The encoder of a servo motor rides on the shaft's end. This part keeps its body from turning, yet lets it follow the shaft's small end float. Any twist reads as a position error: we want at least 800 N m/rad in turn, and no more than 2 N/mm along the shaft.

Everything fastens in one plane square to the shaft. From the axis: the encoder has two 5 mm bosses with M2 threads at (−10.6, 9.6) and (10.6, −9.6). The motor has two M2.5 threads at (±24.4, 0), and a 2 mm dowel at (24.4, −4.3). The encoder's plug socket fills x = −17 to −10.5, y = −6 to 6, and must stay free. The central screw, with a 7 mm head, is reached through the middle.

Room: a round cup of 56 mm. Dry, warm, 5,000 a year.

Thin links in a flat plate are stiff when stretched and soft when bent, which is just the pair of properties asked for. So no folds: I stamp the plate from hard 301 strip, 0.4 mm thick.

A diagonal bar floats between two pairs of links. One pair runs from the bar's ends to the encoder, 13 mm from the axis; the other runs square to it to the motor, at 22.5 mm. Each link is 1.6 mm wide. The encoder's pair is 28.5 mm long: 190,000 × 0.64 / 28.5 = 4270 N/mm each, or 2 × 4270 × 13² = 1440 N m/rad. The outer pair gives about 5500. In series that makes some 1100, and with the bar's own give I count on 1000. Along the shaft I estimate 1.5 N/mm, still to be measured.

An 8 mm eye in the middle lets the central screw's head through. The inner corners have a 0.5 mm radius against cracking, and a dowel hole beside one screw fixes the plate's angle.

CAD program (CadQuery, mm):

```python
"""Spring plate. Turning only stretches its flat links: 1000 N m per radian, which rings at 1170 Hz. End float bends them with 1.5 N per mm."""

import math
import cadquery as cq

DOWEL_D = 2
SCREW_HOLE = 2.9
DOWEL_HOLE = DOWEL_D + 0.1
STAY_T = 0.4
STAY_EYE = 8
STAY_RING = 16
STAY_BAR = 5
STAY_LINK = 1.6
STAY_EAR = 5
STAY_R = 0.5
STAY_X, STAY_Y, STAY_ANCHOR, STAY_INNER, STAY_HOLE, STAY_PIN = 22.5, 13, 9.5, 6, 2.2, 4.3  # its corners, and how far the screws lie past the middle
STAY_TURN, STAY_SCREW = math.degrees(math.atan2(STAY_ANCHOR, STAY_X)), math.hypot(STAY_X, STAY_ANCHOR)


def turned(x, y, angle):
    """The point x, y swung about the origin."""
    c, s = math.cos(math.radians(angle)), math.sin(math.radians(angle))
    return x * c - y * s, x * s + y * c


def sharp_corners(body):
    """The upright edges where the outline turns by more than 15 degrees."""
    def is_sharp(edge):
        normals = [face.normalAt(edge.Center()) for face in edge.ancestors(body.val(), "Face")]
        return math.degrees(normals[0].getAngle(normals[-1])) > 15

    return body.edges("|Z").filter(is_sharp)


STAY_SCREWS, STAY_DOWEL = [(-STAY_SCREW, 0), (STAY_SCREW, 0)], (STAY_SCREW, -STAY_PIN)
ENCODER_SCREWS = [turned(-side * STAY_INNER, side * STAY_Y, STAY_TURN) for side in (-1, 1)]


def stay_blank():
    """A diagonal bar, with two links from each of its ends: one to the encoder, and square to it one to the motor."""
    lean = math.degrees(math.atan2(STAY_Y, STAY_X))
    bar = (
        cq.Workplane("XY")
        .polyline([turned(0, -STAY_BAR / 2, lean), turned(STAY_RING, -STAY_BAR / 2, lean), (STAY_X, STAY_Y - STAY_BAR / 2),
                   (STAY_X, STAY_Y), (STAY_X - STAY_BAR, STAY_Y), turned(STAY_RING, STAY_BAR / 2, lean), turned(0, STAY_BAR / 2, lean)])
        .close()
        .extrude(STAY_T)
    )
    encoder_link = (
        cq.Workplane("XY")
        .center((STAY_X - STAY_INNER) / 2, STAY_Y)
        .slot2D(STAY_X + STAY_INNER + STAY_LINK, STAY_LINK)
        .extrude(STAY_T)
    )
    motor_link = (
        cq.Workplane("XY")
        .center(STAY_X, (STAY_Y - STAY_ANCHOR) / 2)
        .slot2D(STAY_Y + STAY_ANCHOR + STAY_LINK, STAY_LINK, 90)
        .extrude(STAY_T)
    )
    motor_ear = (
        cq.Workplane("XY")
        .center(STAY_SCREW, -STAY_PIN / 2)
        .slot2D(STAY_PIN + STAY_EAR, STAY_EAR, 90)
        .extrude(STAY_T)
    )
    arm = bar.union(encoder_link).union(motor_link).rotate((0, 0, 0), (0, 0, 1), STAY_TURN).union(motor_ear)
    encoder_ears = cq.Workplane("XY").pushPoints(ENCODER_SCREWS).circle(STAY_EAR / 2).extrude(STAY_T)

    blank = (
        cq.Workplane("XY")
        .circle(STAY_RING / 2)
        .extrude(STAY_T)
        .union(arm)
        .union(arm.rotate((0, 0, 0), (0, 0, 1), 180))
        .union(encoder_ears)
    )
    return sharp_corners(blank).fillet(STAY_R)


result = (
    stay_blank()
    .copyWorkplane(cq.Workplane("XY", origin=(0, 0, STAY_T)))
    .pushPoints([(0, 0)])
    .hole(STAY_EYE)
    .pushPoints(ENCODER_SCREWS)
    .hole(STAY_HOLE)
    .pushPoints(STAY_SCREWS)
    .hole(SCREW_HOLE)
    .pushPoints([STAY_DOWEL])
    .hole(DOWEL_HOLE)
)
```
